The robot's wrist bends about two axes at right angles, 40 mm apart along the arm. We need the piece in the middle that joins them.

On each axis there are two faces, 29 mm to either side of the arm's centre line. One takes a reducer's output: a 20 mm pilot 3 mm high and four M6 threads on a 38 mm circle, at 45° to the arm. The other takes a steel pin of 20 mm diameter, pressed in 8 mm deep, on which the far side of the fork turns. Pin and output must be in line.

The reducer is already in its fork when your part arrives, so its screws can only be driven from the pin's side. Each axis gives 147 N m at peak. The piece sits far out on the arm, so every gram costs shoulder torque. Four a year.

Pin and output have to be in line on both axes, which speaks for one solid piece with each pilot bored through to its pin seat. I mill it from 7075, 92 mm long and 58 mm square.

The screws set the rest. From the pin's side, 11 mm holes run 50 mm deep and leave an 8 mm wall under the screw heads. They let screw and key through. On the 38 mm circle they pass the pin's seat with 3.5 mm of metal between.

The two sets of holes cross the block at right angles. With the axes 40 mm apart, about 2 mm remain between the nearest pair, so the pattern just fits.

A 30 mm bore along the arm takes out metal from the middle, where it does least against twist. The four edges along the first axis are rounded by 6 mm.

The model, in CadQuery:

```python
"""Wrist cross. The roll axis is z; the pitch axis is y, further along -x."""

import cadquery as cq

CROSS_OFFSET = 40
CLEAR = {2.5: 2.9, 3: 3.4, 4: 4.5, 5: 5.5, 6: 6.6, 8: 9}
HEAD = {2.5: 4.5, 3: 5.5, 4: 7, 5: 8.5, 6: 10, 8: 13}
LEAD_IN = 0.5
OUT_PCD, OUT_SCREW, OUT_COUNT = 38, 6, 4
PILOT_D = 20
HALF = 29
BLOCK_HALF = 25
BLOCK_WALL = 8
WRIST_BORE, WRIST_CHAMFER = 30, 6

near, far = BLOCK_HALF + 1, -CROSS_OFFSET - BLOCK_HALF - 1
cross = (
    cq.Workplane("XY")
    .box(near - far, 2 * HALF, 2 * HALF)
    .translate(((near + far) / 2, 0, 0))
    .edges("|Z")
    .fillet(WRIST_CHAMFER)
)

# Pilot and pin seats, with a lead-in at both ends
cross = (
    cross.faces(">Z").workplane(origin=(0, 0, 0)).hole(PILOT_D)
    .faces(">Y").workplane(origin=(-CROSS_OFFSET, 0, 0)).hole(PILOT_D)
    .edges("%CIRCLE").edges(cq.selectors.RadiusNthSelector(-1)).chamfer(LEAD_IN)
)

cross = cross.faces(">X").workplane(origin=(0, 0, 0)).hole(WRIST_BORE)

# Clearance holes for the output screws, counterbored from the far face
for face, x in (("<Z", 0), ("<Y", -CROSS_OFFSET)):
    cross = (
        cross.faces(face)
        .workplane(origin=(x, 0, 0))
        .polarArray(OUT_PCD / 2, 180 / OUT_COUNT, 360, OUT_COUNT)
        .cboreHole(CLEAR[OUT_SCREW], HEAD[OUT_SCREW] + 1, 2 * HALF - BLOCK_WALL)
    )

result = cross
```
